- Closes the top and both sides of a control box with 220 V inside. It must lift off alone, leaving every control in place.
- Measure from the middle of the front panel's lower edge: x right, y back, z up.
- The chassis beneath is 416.16 wide, 216.88 high and 300 deep, coated with powder. Each of its sides has M4 threads at these y/z: 12/25, 12/200, 288/25, 288/200 and 150/12.
- On the front panel the touch screen stands 5 proud, the gauge 7 and the power button 12. Drips from the roof should fall clear of these three.
- An earth lead reaches the right side at y 205, z 130.
- It stands on a laboratory bench among bottles of electrolyte, under a shelf 600 high.
- Yearly number: 200.

Roof and sides are one sheet with two bends, so there is no seam on top for liquid to enter. Laser cutting and a press brake need no die of their own at 200 a year.

- **Sheet:** DC01 steel, 1.52 thick and powder coated, about 3.2 kg.
- **Width:** 420 outside and 416.96 inside. That leaves 0.4 on each side of the chassis for both coats of powder and for bends that aren't quite square.
- **Height:** 220, with the inside of the roof 1.6 above the chassis.
- **Visor:** the roof reaches 20 in front of the panel, past the power button's 12. From there the sides' front edges slope back to 3 at the foot.
- **Screw holes:** 5 mm for M4, so each has 0.5 all round to find its thread after bending.
- **Earth:** a 4 mm hole in the right side takes a pressed stud, since the painted joint can't be trusted to conduct.

The lower corners are rounded to 2, where hands take hold.

CAD program (FreeCAD, mm):

```python
"""Box cover. Top and sides in one sheet; its front edge leans out as a visor."""

import math

import FreeCAD as App
import Part
from FreeCAD import Vector

THIN = 1.52
BOX_W, BOX_D, BOX_H, VISOR, VISOR_FOOT = 420, 300, 220, 20, 3
COVER_R, COVER_HOLE = 2, 5
COVER_EARTH_AT = (205, 130)  # y, z in the right side
COVER_SCREWS = [(y, z) for y in (12, BOX_D - 12) for z in (25, BOX_H - 20)] + [(BOX_D / 2, 12)]  # y, z on each side
X = Vector(1, 0, 0)
Y = Vector(0, 1, 0)
SIDES = (-1, 1)


def drilled(point, way, d, depth):
    """A drill that enters at point and runs along way."""
    return Part.makeCylinder(d / 2, depth, point, way)


def channel(width, height, t):
    """Section of a sheet folded to a U that stands on y = 0."""
    x = width / 2
    r = 2 * t
    c = x - r  # centre of the bends

    def line(x1, y1, x2, y2):
        return Part.makeLine(Vector(x1, y1, 0), Vector(x2, y2, 0))

    def bend(side, radius):
        k = radius * math.sqrt(0.5)
        return Part.Arc(
            Vector(side * (c + radius), r, 0),
            Vector(side * (c + k), r - k, 0),
            Vector(side * c, r - radius, 0),
        ).toShape()

    return Part.Face(Part.Wire([
        line(-x, height, -x, r),
        bend(-1, r),
        line(-c, 0, c, 0),
        bend(1, r),
        line(x, r, x, height),
        line(x, height, x - t, height),
        line(x - t, height, x - t, r),
        bend(1, t),
        line(c, t, -c, t),
        bend(-1, t),
        line(t - x, r, t - x, height),
        line(t - x, height, -x, height),
    ]))


section = channel(BOX_W, BOX_H, THIN)
section.Placement = App.Placement(Vector(0, -VISOR, BOX_H), App.Rotation(X, -90))
cover = section.extrude(Y * (BOX_D + VISOR))

slope = Part.Face(Part.makePolygon([
    Vector(-BOX_W / 2, -VISOR, 0),
    Vector(-BOX_W / 2, -VISOR_FOOT, 0),
    Vector(-BOX_W / 2, -VISOR, BOX_H - 2 * THIN),
    Vector(-BOX_W / 2, -VISOR, 0),
]))
cover = cover.cut(slope.extrude(X * BOX_W))

# the lower corners of both sides
corners = [e for e in cover.Edges if e.BoundBox.ZMax < 0.01 and e.BoundBox.YLength < 0.01]
cover = cover.makeFillet(COVER_R, corners)

holes = [drilled(Vector(s * BOX_W / 2, y, z), X * -s, COVER_HOLE, THIN) for s in SIDES for y, z in COVER_SCREWS]
holes.append(drilled(Vector(BOX_W / 2, *COVER_EARTH_AT), X * -1, 4, THIN))
cover = cover.cut(holes)

result = cover
Part.show(result)
```
